A drone's folding arm turns by hand through about 120° on two short, fixed pins, one above and one below. This bearing goes between the arm and one pin. From the hinge's middle, the arm's 13 mm bore ends at a face 22 mm away, and the fixed ear's face stands at 23.5 mm. The pin is 9.95 mm across and reaches in to 14.5 mm, with its last 1 mm tapered.

In flight the arm is locked, and the pin presses sideways with 4.8 kN; up to 310 N also acts along it. End play over both bearings should stay below 0.2 mm. Wires pass through the middle and need 28 mm between the two bearings. Spray and dust reach the joint, and nobody will grease it regularly. The yearly need is 16,000.

High load with rare, slow movement suits a plain bearing. I choose phosphor bronze, which runs on a steel pin with little care.

The 10 mm bore gives 0.05 mm of clearance before the bush is pressed in, which takes up part of it. It is 8.9 mm long, and the pin's full width bears on 7.9 mm of that. The pressure is 4,800 / (10 × 7.9) = 61 MPa, and only while the arm stands still.

A 19 mm flange, 1.42 mm thick, keeps the arm off the ear and takes the lengthwise force. It leaves 0.08 mm at each end, 0.16 mm in all. The body is 13.04 mm across, for a press fit in the arm, and tapers at its inner end to start straight. Its 7.5 mm depth leaves 29 mm for the wires. Bore, body and flange are turned in one chucking, so they run true to each other.

The model, in CadQuery:

```python
"""Hinge bush."""

import cadquery as cq

EAR_Z = (23.5, 31.5)
KNUCKLE_H = 22
JOURNAL_D = 10
BUSH_D = 13
BUSH_L = 7.5
END_PLAY = 0.16


def hinge_bush_profile():
    bore, seat, low, top = JOURNAL_D / 2, BUSH_D / 2 + 0.02, KNUCKLE_H - BUSH_L, EAR_Z[0] - END_PLAY / 2
    return [(bore, low), (seat - 0.3, low), (seat, low + 0.8), (seat, KNUCKLE_H), (9.5, KNUCKLE_H), (9.5, top - 0.5), (9, top), (bore, top)]


bush = (
    cq.Workplane("XZ")
    .polyline(hinge_bush_profile())
    .close()
    .revolve(360, (0, 0, 0), (0, 1, 0))
)

result = bush
```
